Design the housing for a robot's elbow drive and the forearm's roll drive above it. 300 a year; splashed with coolant.

Datum: elbow axis (y, left) in the middle plane; x forward, z up. Elbow gear unit: seat y −150, spigot Ø222, flange Ø262, nineteen M10 on R121. Its motor: face y −60, pilot Ø130, four M12 on Ø200. Roll axis: along x at z 210. Roll unit's fixed side: x 128, Ø200, twelve M10 on R84. Behind it run a Ø136 wheel and, 100 mm left, a Ø72 pinion, from x 4, in grease under a cover at x 0.

Stop block, 80 × 60 (M12 at 54 × 34, Ø20 pin): x 195, z 37, y −88, turned −13°. The other stop meets a buffer at x −179, z 80, y −130. Each takes 34 kN. The upper arm's lug sweeps R150 to R221 beyond y −98, below the axis. Cable bracket: two M8 at x 82 and 118, z 328, y −70. Roll axis's read head: two M4 at y ±11.5, z 342, x 132. A Ø8 pin clocks each gear unit: at x 0, z 121 on the elbow's seat, at y 84, z 210 on the roll unit's. Peak elbow torque: 6,100 Nm.

Two axes cross at right angles, 210 mm apart, and both drives need round rooms with thick ends. One casting of two merged barrels gives the shortest path between them. Ductile iron suits the many loaded threads, and sand cores form the rooms at this volume.

The elbow barrel is 146 mm in radius, 4 mm inside the sweep of the arm's lug. A wall 36 mm thick stands between its motor and its reducer. The roll unit bolts to a 30 mm wall, enough for 25 mm of M10 thread. Behind that wall the gear case widens to the left over the pinion, so the wheel pair runs in a closed grease room.

The nineteen M10 at 30 kN hold 19 × 30 × 0.15 × 0.121 = 10.3 kNm by friction, well over 6.1. One stop is a bolted block on a cast ear 30 mm thick, with a shear dowel; the other is a cast lug. All main faces are reached from four sides.

CAD program (build123d, mm):

```python
"""Elbow housing."""

import math
from collections import namedtuple
from functools import cache
from build123d import *

ELBOW_RISE = 210
RANGE_3 = (-90, 75)
STOCK, DRAFT, LEAD = 3, 1.5, 1  # machining stock and draft of castings, lead-in of seats
FIT = 0.02  # clearance of a sliding dowel, on its diameter
TIGHT = 0.03
PITCH = {4: 0.7, 5: 0.8, 6: 1, 8: 1.25, 10: 1.5, 12: 1.75, 16: 2}
DOWELS = {6: 16, 8: 20, 20: 30}  # ISO 2338 by diameter: length
GAUGE_SEAT = (6, 8)  # each axis has a seat for the mastering gauge on both its links, in line at the calibration pose
DRILL_POINT = 140
Motor = namedtuple("Motor", "square flange pilot circle screw shaft shaft_length shoulder end_screw rotor body brake cap cap_length plug spread")
BIG = Motor(180, 20, 130, 200, 12, 32, 58, 5, 8, 110, 152, 188, 130, 214, 23, 20)
MID = Motor(130, 12, 110, 145, 8, 24, 50, 5, 8, 72, 165, 212, 96, 242, 23, 24)
Reducer = namedtuple("Reducer", "carrier spigot flange circle low seat high back out ratio")
RED1 = Reducer(140, 163, 196, 181, 168, 190, 296, 152, 330, 45)
RED2 = Reducer(125, 142, 163, 152, 80, 115, 175, 80, 210, 221)
RED3 = Reducer(100, 111, 131, 121, 112, 150, 180, 112, 210, 141)
RED4 = Reducer(100, 105, 130, 116, 134, 180, 186, 128, 186, 57)
RED5 = Reducer(66, 80, 95, 87, 70, 100, 114, 112, 50, 121)
RED6 = Reducer(58, 59, 79, 72, 138, 146, 190, 122, 192, 93)
SCALE_WALL = 7
SCALE_GAP = 0.5
READER, READER_HOLES = (13, 34, 16), 11.5  # radial, along the ring, high; half its hole distance
CROWN_BOLTS = 16
BUFFER_D = 60
BUFFER_HIGH = 40
BLOCK = (80, 60, 74)
BLOCK_HOLES = (27, 17)
SHEAR_DOWEL = 20
STOP_FACE = BLOCK[1] / 2 + BUFFER_HIGH
OVERRUN = 2  # degrees from the end of a range to its buffer
Spur = namedtuple("Spur", "module pinion wheel wide hub motor bearing sleeve_bore circle screw")
SPUR1 = Spur(2.5, 25, 75, 24, 52, BIG, "61818", 76, 57, 8)
SPUR4 = Spur(2, 34, 66, 22, 42, MID, "61813", 54, 42, 6)
CENTRES_1, CENTRES_4 = (s.module * (s.pinion + s.wheel) / 2 for s in (SPUR1, SPUR4))
HOOD_A = -70
HOOD_HOLES = ((82, 328), (118, 328))
STOP_R3 = 182
ARM_LUG_BACK = -34
ARM_LUG_FRONT = 10
BARREL_3_R, BARREL_3_BACK, MOTOR_3_Y, BARREL_4_R, BARREL_4_FACE, LOBE_R = 146, -72, -60, 110, 132, 76
PAD_TOP = 352
EAR_3_Y = -88
EAR_3_THICK = 30
GEAR_CASE = 62
SCALE_4_R = 118
WEB_HOLES_R, WEB_HOLES_Y, WEB_HOLE_ANGLES = 152, -140, (54, 78)
PLUG_3_Y, PLUG_3_ANGLES = -104, (110, -90)  # fill and drain plugs of reducer 3
CORE_3, CORE_4 = 38, 62  # radii of the cored holes on axes 3 and 4
VIEWS = {"X": Plane.YZ, "Y": Plane.XZ, "Z": Plane.XY}
ORIGIN = Location()


def view(axis, level):
    """The sketch plane across an axis, at that coordinate."""
    return VIEWS[axis[-1]].offset(-level if axis[-1] == "Y" else level)


def point(axis, at, level):
    return view(axis, level).from_local_coords((*at, 0))


def sign(side):
    return -1 if side[0] == "-" else 1


def toward(side):
    return Vector(*(sign(side) * (side[-1] == axis) for axis in "XYZ"))


def polar(radius, angle, centre=(0, 0)):
    return centre[0] + radius * math.cos(math.radians(angle)), centre[1] + radius * math.sin(math.radians(angle))


def ring(radius, count, first=0, centre=(0, 0)):
    return [polar(radius, first + 360 * k / count, centre) for k in range(count)]


def fans(radius, count, step, middles, centre=(0, 0)):
    """Groups of evenly spaced points, one about each of the middle angles."""
    return [polar(radius, middle + step * (k - (count - 1) / 2), centre) for middle in middles for k in range(count)]


def corners(u, v, centre=(0, 0)):
    return [(centre[0] + a * u, centre[1] + b * v) for a, b in ((1, 1), (-1, 1), (-1, -1), (1, -1))]


def outline(*points):
    """A polygon; a third number rounds that corner."""
    with BuildSketch() as sketch:
        Polygon(*[p[:2] for p in points], align=None)
        for u, v, radius in (p for p in points if len(p) > 2 and p[2]):
            fillet(sketch.vertices().sort_by_distance((u, v, 0))[0], radius)
    return sketch.sketch


def box(u0, u1, v0, v1, radius=0):
    return outline((u0, v0, radius), (u1, v0, radius), (u1, v1, radius), (u0, v1, radius))


def square(size, centre=(0, 0), radius=0):
    u, v = size if isinstance(size, tuple) else (size, size)
    return box(centre[0] - u / 2, centre[0] + u / 2, centre[1] - v / 2, centre[1] + v / 2, radius)


def discs(radius, *centres, bore=0):
    with BuildSketch() as sketch:
        with Locations(*(centres or [(0, 0)])):
            Circle(radius)
            if bore:
                Circle(bore, mode=Mode.SUBTRACT)
    return sketch.sketch


def link(a, radius_a, b, radius_b):
    """Two circles and the tangents that join them."""
    heading = math.degrees(math.atan2(b[1] - a[1], b[0] - a[0]))
    turn = math.degrees(math.acos((radius_a - radius_b) / math.dist(a, b)))
    a1, a2, b1, b2 = (polar(r, heading + s * turn, c) for c, r in ((a, radius_a), (b, radius_b)) for s in (1, -1))
    with BuildSketch() as sketch:
        with BuildLine():
            ThreePointArc(a1, polar(-radius_a, heading, a), a2)
            Line(a2, b2)
            ThreePointArc(b2, polar(radius_b, heading, b), b1)
            Line(b1, a1)
        make_face()
    return sketch.sketch


def spun(sketch, angle, centre=(0, 0)):
    return sketch.moved(Location((*centre, 0), angle))


def slab(axis, sketch, start, end, draft=0, edge=0):
    """A sketch extruded along an axis from one coordinate to another, with draft and a rounded far edge."""
    with BuildPart() as part:
        extrude(sketch, abs(end - start), dir=(0, 0, 1), taper=draft)
        if edge:
            fillet(part.faces().filter_by(Plane.XY).group_by(Axis.Z)[-1].edges(), edge)
    solid = part.part if (end > start) == (axis[-1] != "Y") else part.part.mirror(Plane.XY)
    return solid.moved(view(axis, start).location)


def drum(axis, *profile, centre=(0, 0)):
    """A profile of (radius, coordinate, corner radius) revolved about an axis."""
    flip = -1 if axis[-1] == "Y" else 1
    section = outline(*[(p[0], flip * p[1], *p[2:]) for p in profile])
    with BuildPart() as part:
        revolve(section.moved(Plane.XZ.location), Axis.Z)
    return part.part.moved(view(axis, 0).location * Pos(*centre))


def blend(casting, radius, *features):
    """Adds features to a casting, and rounds the corners where they meet it."""
    before = casting.part
    add(features)
    fillet(new_edges(before, *features, combined=casting.part), radius)


Pocket = namedtuple("Pocket", "name side level top outline cutter frame", defaults=(20, ORIGIN))
Seat = namedtuple("Seat", "name side level at d depth cored above lead frame", defaults=(0, 0, LEAD, ORIGIN))
Holes = namedtuple("Holes", "name side level points d depth through tap thread spot above ream frame", defaults=(False, 0, 0, 0, 0, False, ORIGIN))


def tapped(name, side, level, points, size, thread, wall=0, frame=ORIGIN, spot=0, above=0):
    """Tapped holes: blind, or drilled through a wall."""
    core = round(size - PITCH[size] + 0.001, 1) if size != 12 else 10.2
    return Holes(name, side, level, points, core, wall or thread + math.ceil(2 * PITCH[size]), bool(wall), size, thread, spot, above, frame=frame)


def doweled(side, level, at, size=8, pressed=False, wall=0, frame=ORIGIN):
    """The reamed hole of a dowel, which is pressed into one piece and slides into the other; blind, or through a wall."""
    return Holes("dowel hole", side, level, [at], size - TIGHT if pressed else size + FIT, wall or DOWELS[size] / 2 + 2 * (not pressed), bool(wall), ream=True, frame=frame)


def gauge_seat(side, level, at):
    return Holes("gauge seat", side, level, [at], *GAUGE_SEAT, ream=True)


def removed(cut):
    """The solids that a feature takes away."""
    if isinstance(cut, Pocket):
        return [slab(cut.side, cut.outline, cut.level, cut.top).moved(cut.frame)]
    r = cut.d / 2
    if isinstance(cut, Seat):
        mouth = [(r, -cut.lead), (r + cut.lead + cut.above, cut.above)] if cut.lead else [(r, cut.above)]
        profile, points = [(0, -cut.depth), (r, -cut.depth), *mouth, (0, cut.above)], [cut.at]
    else:
        end, points = cut.depth + cut.through, cut.points
        profile = [(0, -end - (0 if cut.through else r / math.tan(math.radians(DRILL_POINT / 2)))), (r, -end)]
        if cut.tap and cut.thread < cut.depth:
            profile += [(r, -cut.thread), (cut.tap / 2, -cut.thread)]
        elif cut.tap:
            profile = [(0, -end), (cut.tap / 2, -end)]
        r, top = profile[-1][0], cut.above + (0 if cut.spot else 1)
        profile += [(r, 0), (cut.spot / 2, 0), (cut.spot / 2, top), (0, top)] if cut.spot else [(r, top), (0, top)]
    shape = drum("Z", *profile)
    return [shape.moved(cut.frame * facing(cut.side, p, cut.level)) for p in points]


def facing(side, at, level, turn=0):
    """A place on a face: z points out of it, x along the first axis of its sketch."""
    return Plane(point(side, at, level), VIEWS[side[-1]].x_dir, toward(side)).location * Rot(0, 0, turn)


def machine(cuts):
    """Takes the features off the part that is being built: faces and seats one by one, then the holes."""
    for cut in cuts:
        if not isinstance(cut, Holes):
            add(removed(cut), mode=Mode.SUBTRACT)
    if holes := [solid for cut in cuts if isinstance(cut, Holes) for solid in removed(cut)]:
        add(holes, mode=Mode.SUBTRACT)


AXIS_4_AT = (0, ELBOW_RISE)
MOTOR_4_AT = (CENTRES_4, ELBOW_RISE)
CASE_3_RING = ring(RED3.circle, 20, 90)[1:]
CARRIER_4_RING = ring(84, 12, 15)
COVER_4_RING = fans(95, 5, 54, (180,)) + [(CENTRES_4 + 73, 0)]
COVER_4_DOWELS = [polar(95, 99), polar(95, 207)]
CASE_DOWEL = {1: polar(RED1.circle, 90 / CROWN_BOLTS), 2: (-RED2.circle, 0), 3: (0, RED3.circle), 4: (RED4.circle, 0), 5: (RED5.circle, 0), 6: (RED6.circle, 0)}
CARRIER_DOWEL = {1: polar(124, 50), 2: (0, -108), 3: (0, -86), 4: (84, 0), 5: (48, 0), 6: polar(49, 30)}
EAR_3_ANGLES = (-90 + RANGE_3[1] + OVERRUN, -90 + RANGE_3[0] - OVERRUN)  # where the arm's lug lies at the two ends of axis 3


def motor_ring(motor, centre=(0, 0)):
    return ring(motor.circle / 2, 4, 45, centre)


def reader_ring(scale_r, angle, centre=(0, 0)):
    middle = polar(scale_r + SCALE_WALL + SCALE_GAP + READER[0] / 2, angle, centre)
    return [polar(s * READER_HOLES, angle + 90, middle) for s in (1, -1)]


def block_ring(centre=(0, 0), angle=0):
    return [polar(v, angle + 90, polar(u, angle, centre)) for u, v in corners(*BLOCK_HOLES)]


ELBOW_BLOCK = polar(STOP_FACE + ARM_LUG_FRONT, EAR_3_ANGLES[0] + 90, polar(STOP_R3, EAR_3_ANGLES[0])), EAR_3_ANGLES[0]  # its middle and direction


def gear_case(grow=0):
    """Outline of the gear case of axis 4, and of its cover."""
    return link(AXIS_4_AT, BARREL_4_R + grow, (CENTRES_4 + 8, ELBOW_RISE), LOBE_R + 5 + grow)


@cache
def elbow_housing_casting():
    seat, front, stop = -RED3.seat - STOCK, BARREL_4_FACE + STOCK, BUFFER_HIGH - ARM_LUG_BACK
    tip = STOP_R3 + BUFFER_D / 2 - 2
    with BuildPart() as barrel:
        add(drum("X", (0, 20), (BARREL_4_R - 5, 20), (BARREL_4_R - 5, 100, 30), (BARREL_4_R + 8, 118, 8), (BARREL_4_R + 8, front), (0, front), centre=AXIS_4_AT))
        blend(barrel, 12, slab("X", gear_case(), -STOCK, GEAR_CASE, DRAFT, 14))
        add(slab("X", outline((-144, 40), (-144, 146, 30), (-98, 222), (-50, 200), (-76, 100), (-76, 40)), 2, 124, 0, 10))
        add(slab("X", box(HOOD_A - STOCK, 36, 270, PAD_TOP, 6), front, 44, 0, 6))
    with BuildPart() as elbow:
        add(drum("Y", (0, BARREL_3_BACK), (BARREL_3_R, BARREL_3_BACK, 14), (BARREL_3_R - 2, -RED3.seat + 2, 5), (RED3.flange + 5, -RED3.seat + 2), (RED3.flange + 2, seat), (0, seat)))
        blend(elbow, 6, slab("Y", spun(box(-120, BLOCK[0] / 2 + 4, -BLOCK[1] / 2 - 5, BLOCK[1] / 2 + 5, 10), *ELBOW_BLOCK[::-1]), EAR_3_Y - STOCK, EAR_3_Y + EAR_3_THICK, 0, 6))
        blend(elbow, 5, slab("Y", spun(outline((100, -stop), (tip, -stop, 4), (tip - 2, -stop - 22, 6), (68, -stop - 48)), EAR_3_ANGLES[1]), -RED3.seat + 4, -94, 0, 3))
        add(slab("Y", square(BIG.square + 8, radius=22), BARREL_3_BACK - 8, MOTOR_3_Y + STOCK))
        add(barrel.part)
        add(drum("Y", (0, seat - 5), (RED3.spigot - STOCK, seat - 5), (RED3.spigot - STOCK - 1, -96, 8), (CORE_3, -96), (CORE_3, MOTOR_3_Y + 10), (0, MOTOR_3_Y + 10)), mode=Mode.SUBTRACT)
        add(drum("X", (0, -10), (74, -10), (74, 28, 4), (88, 34, 8), (88, 98, 10), (CORE_4, 98, 4), (CORE_4, front + 5), (0, front + 5), centre=AXIS_4_AT), mode=Mode.SUBTRACT)
        add(slab("X", discs(43, MOTOR_4_AT), -10, 44, 0, 8), mode=Mode.SUBTRACT)
        add(slab("X", gear_case(11), -STOCK, -BARREL_3_R), mode=Mode.SUBTRACT)
    return elbow.part


LOBE_PLUG = (CENTRES_4 + 30, ELBOW_RISE)


def lifted(points):
    """Points about axis 4, in the elbow's own coordinates."""
    return [(u, v + ELBOW_RISE) for u, v in points]


@cache
def elbow_housing_cuts():
    with BuildSketch() as front:
        add(discs(BARREL_4_R + 20, AXIS_4_AT))
        add(box(HOOD_A - 16, 48, 280, PAD_TOP + 12, 11))
        add(discs(50, AXIS_4_AT), mode=Mode.SUBTRACT)
    with BuildSketch() as back:
        add(gear_case(8))
        add(discs(62, AXIS_4_AT), mode=Mode.SUBTRACT)
    centre, angle = ELBOW_BLOCK
    return [
        Pocket("reducer 3 face", "-Y", -RED3.seat, -RED3.seat - STOCK, discs(RED3.flange + 8, bore=RED3.spigot - 14)),
        Seat("reducer 3 bore", "-Y", -RED3.seat, (0, 0), 2 * RED3.spigot, RED3.seat - RED3.low + 2, 2 * (RED3.spigot - STOCK - 1)),
        Pocket("bracket face", "-Y", HOOD_A, HOOD_A - STOCK, box(30, 150, 308, PAD_TOP + 14, 11)),
        Pocket("motor 3 face", "+Y", MOTOR_3_Y, MOTOR_3_Y + STOCK, square(BIG.square + 10, radius=12)),
        Seat("motor 3 pilot", "+Y", MOTOR_3_Y, (0, 0), BIG.pilot, 5, 2 * CORE_3),
        Pocket("front face", "+X", BARREL_4_FACE, BARREL_4_FACE + STOCK, front.sketch),
        Seat("carrier recess", "+X", BARREL_4_FACE, AXIS_4_AT, 2 * RED4.carrier, BARREL_4_FACE - RED4.back, 2 * CORE_4),
        Pocket("cover face", "-X", 0, -STOCK, back.sketch),
        tapped("reducer 3 screws", "-Y", -RED3.seat, CASE_3_RING, 10, 23),
        tapped("bracket screws", "-Y", HOOD_A, HOOD_HOLES, 8, 20),
        tapped("motor 3 screws", "+Y", MOTOR_3_Y, motor_ring(BIG), 12, 23),
        tapped("carrier screws", "+X", RED4.back, lifted(CARRIER_4_RING), 10, 25),
        tapped("read head screws", "+X", BARREL_4_FACE, reader_ring(SCALE_4_R, 90, AXIS_4_AT), 4, 11),
        tapped("cover screws", "-X", 0, lifted(COVER_4_RING[:-1]), 8, 16),
        tapped("cover screw of the lobe", "-X", 0, lifted(COVER_4_RING[-1:]), 8, 16, GEAR_CASE),
        tapped("grease plug", "+X", GEAR_CASE, [LOBE_PLUG], 10, 14, GEAR_CASE - 42),
        *(tapped("plugs of reducer 3", "+X", BARREL_3_R - 0.5, [(PLUG_3_Y, 0)], 10, 14, BARREL_3_R - RED3.spigot + 6, Rot(0, -angle, 0)) for angle in PLUG_3_ANGLES),
        Holes("dowel holes", "-X", 0, lifted(COVER_4_DOWELS), 8 - TIGHT, 10, ream=True),
        doweled("-Y", -RED3.seat, CASE_DOWEL[3], pressed=True), doweled("+X", RED4.back, *lifted([CARRIER_DOWEL[4]]), pressed=True),
        gauge_seat("+Y", BARREL_3_BACK, (0, -RED3.circle)), gauge_seat("+Z", PAD_TOP, (100, 0)),
        tapped("holes for a user's fittings", "-Y", WEB_HOLES_Y, [polar(WEB_HOLES_R, a) for a in WEB_HOLE_ANGLES], 8, 14, spot=18, above=9),
        Pocket("stop block pad", "-Y", EAR_3_Y, EAR_3_Y - 12, spun(box(-BLOCK[0] / 2 - 4, BLOCK[0] / 2 + 14, -BLOCK[1] / 2 - 6, BLOCK[1] / 2 + 14, 11), angle, centre)),
        tapped("stop block screws", "-Y", EAR_3_Y, block_ring(centre, angle), 12, 21, EAR_3_THICK), doweled("-Y", EAR_3_Y, centre, SHEAR_DOWEL, True)]


casting = elbow_housing_casting()
cuts = elbow_housing_cuts()

with BuildPart() as part:
    add(casting)
    machine(cuts)

result = part.part
```
